Motor cables in a welding robot must be tied down where they leave one moving link for the next. Design the small holder for that; each robot has three, so 3,000 are needed a year. It sits on a flat seat with a single M5 thread, tightened with a hexagon key from above. The bundle is up to 15 mm thick and runs straight away from the seat, its centre about 23 mm beside the screw. It is to be held about 50 mm above the seat by a cable tie up to 5 mm wide. The joints tug the bundle lengthwise and sideways many times an hour, and the tie must not creep along. Spatter and dust are about.

A single screw and a tie 50 mm above it call for an angle. I cut it by laser from 2.5 mm DC01 sheet, which bends without cracking, fold it once and paint it.

The leg is 60 mm high and 20 mm wide. Its inner face stands 12 mm from the screw, so the M5 head, 8.5 mm across, stays clear of the 2.5 mm bend radius, and the key comes straight down. The bundle lies against the leg's outer face, 14.5 mm from the screw, which puts a 15 mm bundle close to the line asked for.

Two notches, 6 mm wide and 3 mm deep, face each other 10 mm below the leg's end. The tie sits in them and can't walk off when the cables are tugged. They leave 14 mm of sheet between them. The hole is 5.5 mm, and the foot runs 9 mm past its centre.

The part in CadQuery (millimetres):

```python
"""Cable bracket. An angle that the harness is tied to: its foot lies on z = 0 about the screw, its leg stands at +x."""

import cadquery as cq

CLEAR = {3: 3.4, 4: 4.5, 5: 5.5, 6: 6.6, 8: 9, 10: 11, 16: 18.5}
BRACKET = (20, 60, 12, 2.5)  # width, leg, screw to leg, sheet
TIE_NOTCH = (10, 6, 3)  # from the leg's end, width, depth


def tie_notches(end):
    """They keep the cable tie from walking off a bracket's leg."""
    (back, wide, deep), half = TIE_NOTCH, BRACKET[0] / 2
    return (
        cq.Workplane("YZ", origin=(reach, 0, 0))
        .pushPoints([(side * half, end - back) for side in (-1, 1)])
        .rect(2 * deep, wide)
        .extrude(sheet)
        .edges("|X")
        .fillet(1)
    )


width, leg, reach, sheet = BRACKET
bracket = (
    cq.Workplane("XZ")
    .moveTo(-9, 0)
    .lineTo(reach - sheet, 0)
    .tangentArcPoint((reach + sheet, 2 * sheet), relative=False)
    .lineTo(reach + sheet, leg)
    .lineTo(reach, leg)
    .lineTo(reach, 2 * sheet)
    .tangentArcPoint((reach - sheet, sheet), relative=False)
    .lineTo(-9, sheet)
    .close()
    .extrude(width / 2, both=True)
)
bracket = bracket.cut(cq.Workplane("XY").circle(CLEAR[5] / 2).extrude(sheet))
bracket = bracket.cut(tie_notches(leg))

result = bracket
```
